A robot's leg is a fork between two powered joints. One side is driven; yours, the other, only has to follow and support. Two a robot, 100 a year.

Datum: the lower joint's axis, on your plate's inner face; y runs up the leg.

- The upper axis is at (25.7, 145.0).
- At each axis a 20 mm spigot, 7 long, points outward from that face. A 20 × 32 × 7 bearing slides on it, its inner ring flush with your face.
- A cross strut, 36 wide, meets the inner face at y = 64.9, with M5 threads at x = ±10.
- Round the leg, at strut height, lies a ring of 129 mm bore; around the lower joint, a fabric-thin sleeve of 140 mm bore. Both are centred on x = 0, 53 mm inward from your face. The sleeve slides over your part.

At worst 220 N acts on the upper bearing, square to the leg.

Both bearings must lie parallel and at the right distance, so they sit in one plate and are bored in one set-up. It is 8 mm 6061-T6, outline cut by laser.

Each seat is 31.98 mm for a press fit and 7 deep from the inner face. The last millimetre narrows to 28 mm and keeps the bearing from leaving outward.

The room sets the outline. Ends of 30 mm radius put the lower outer corner √(61² + 30²) = 68 mm from the leg's middle, inside the sleeve's 70. At the ring the waist narrows to 36 mm: its corner is at 63.6, under 64.5.

With 220 N at 80 mm from the strut, the waist sees 17.6 N m. Less its screw holes, that is about 17 MPa.

The M5 heads are sunk 3 mm, and the outer edge is rounded to 2 mm, so nothing snags the sleeve.

The part in CadQuery (millimetres):

```python
"""Idler plate."""

import math
import cadquery as cq

WHEEL_R = 100
WHEELBASE = 470
LEAN = 11  # of each pod toward the middle, degrees
CLEAR = {2.2: 2.5, 2.9: 3.2, 3: 3.4, 4: 4.5, 5: 5.5, 6: 6.6}
B6804 = (20, 32, 7)
EDGE = 0.5  # lead-in chamfer
GRIP = 0.02
POD_IN = 62
POD_OUT = 146
POD_UP = 125
LEG_Y = (POD_IN - POD_OUT) / 2
BODY_L = 256
BODY_Z = 366
PORT_Z = 78  # where the leg sleeves meet the body
IDLER_SINK = 3
PLATE_ROUND = 2
AXIS_UP, HIP_DROP = 60, 17  # a joint's axis over its foot; the hip's lies in the middle of the sleeve's elbow
PLATE_T = 8
PLATE_R = 30
PLATE_WAIST = 36
STRUT_T = 16
STRUT_SCREWS = 20
CUFF = 5
ELBOW_LEAD = 12  # one straight pleat before the bend
SIN, COS = math.sin(math.radians(LEAN)), math.cos(math.radians(LEAN))
LEG_RUN = (BODY_Z + PORT_Z - WHEEL_R + LEG_Y * SIN) / COS  # along the leg, from the axle to the port's height
ELBOW_RUN = WHEELBASE / 2 - LEG_Y * COS - LEG_RUN * SIN - BODY_L / 2 - CUFF
BEND_AT = LEG_RUN - ELBOW_RUN - POD_UP
LOWER_L = BEND_AT - ELBOW_LEAD
RING_AT = LOWER_L - CUFF / 2


def at_angle(radius, degrees):
    return radius * math.cos(math.radians(degrees)), radius * math.sin(math.radians(degrees))


def under(z):
    """The face at z that looks down; x is kept and y turned over."""
    return cq.Workplane(cq.Plane((0, 0, z), (1, 0, 0), (0, 0, -1)))


def tangent(point, centre, radius, side):
    """Where a line from the point touches a circle; side 1 is to the left as seen from the point."""
    dx, dy = point[0] - centre[0], point[1] - centre[1]
    x, y = at_angle(radius, math.degrees(math.atan2(dy, dx) - side * math.acos(radius / math.hypot(dx, dy))))
    return centre[0] + x, centre[1] + y


BODY = cq.Location((0, 0, BODY_Z))
POD = cq.Location((0, -WHEELBASE / 2, WHEEL_R), (1, 0, 0), -LEAN)  # the front one; the rear one is turned half round
DECK = cq.Location((0, LEG_Y, POD_UP))  # in the pod
PORT = cq.Location((0, -BODY_L / 2, PORT_Z), (1, 0, 0), 90)  # in the body
LINK = DECK * cq.Location(cq.Plane((0, 0, AXIS_UP), (0, 1, 0), (1, 0, 0)))  # in the pod: z along the shoulder's axis, y up the leg
HIP = ((POD * LINK).inverse * BODY * PORT * cq.Location((0, -HIP_DROP, AXIS_UP))).toTuple()[0][:2]  # in the link
STRUT_AT = RING_AT - AXIS_UP


def pair(pitch, x=0, y=0):
    return [(x - pitch / 2, y), (x + pitch / 2, y)]


def link_outline():
    """From the shoulder, at the origin, through a waist in the sleeve ring to the hip."""
    half = PLATE_WAIST / 2
    low, high = ([(side * half, STRUT_AT + rise) for side in (-1, 1)] for rise in (-STRUT_T, STRUT_T))
    a, b = tangent(low[0], (0, 0), PLATE_R, -1), tangent(high[0], HIP, PLATE_R, 1)
    c, d = tangent(high[1], HIP, PLATE_R, -1), tangent(low[1], (0, 0), PLATE_R, 1)
    return (
        cq.Workplane("XY")
        .moveTo(*a)
        .lineTo(*low[0])
        .lineTo(*high[0])
        .lineTo(*b)
        .threePointArc((HIP[0], HIP[1] + PLATE_R), c)
        .lineTo(*high[1])
        .lineTo(*low[1])
        .lineTo(*d)
        .threePointArc((0, -PLATE_R), a)
        .close()
    )


LINK_EYES = [(0, 0), HIP]
STRUT_BOLTS = pair(STRUT_SCREWS, y=STRUT_AT)

plate = (
    link_outline()
    .extrude(-PLATE_T)
    .edges("|Z")
    .filter(lambda e: abs(e.Center().y - STRUT_AT) < STRUT_T + 1)  # the waist's corners
    .fillet(15)
    .faces("<Z")
    .edges()
    .fillet(PLATE_ROUND)
)
plate = (
    plate.pushPoints(LINK_EYES)
    .cskHole(B6804[1] - GRIP, B6804[1] + 2 * EDGE, 90, B6804[2])
    .pushPoints(LINK_EYES)
    .hole(B6804[1] - 4, PLATE_T)
)
plate = (
    plate.copyWorkplane(under(-PLATE_T))
    .pushPoints([(x, -y) for x, y in STRUT_BOLTS])
    .cboreHole(CLEAR[5], 10.5, IDLER_SINK, PLATE_T)
)

result = plate
```
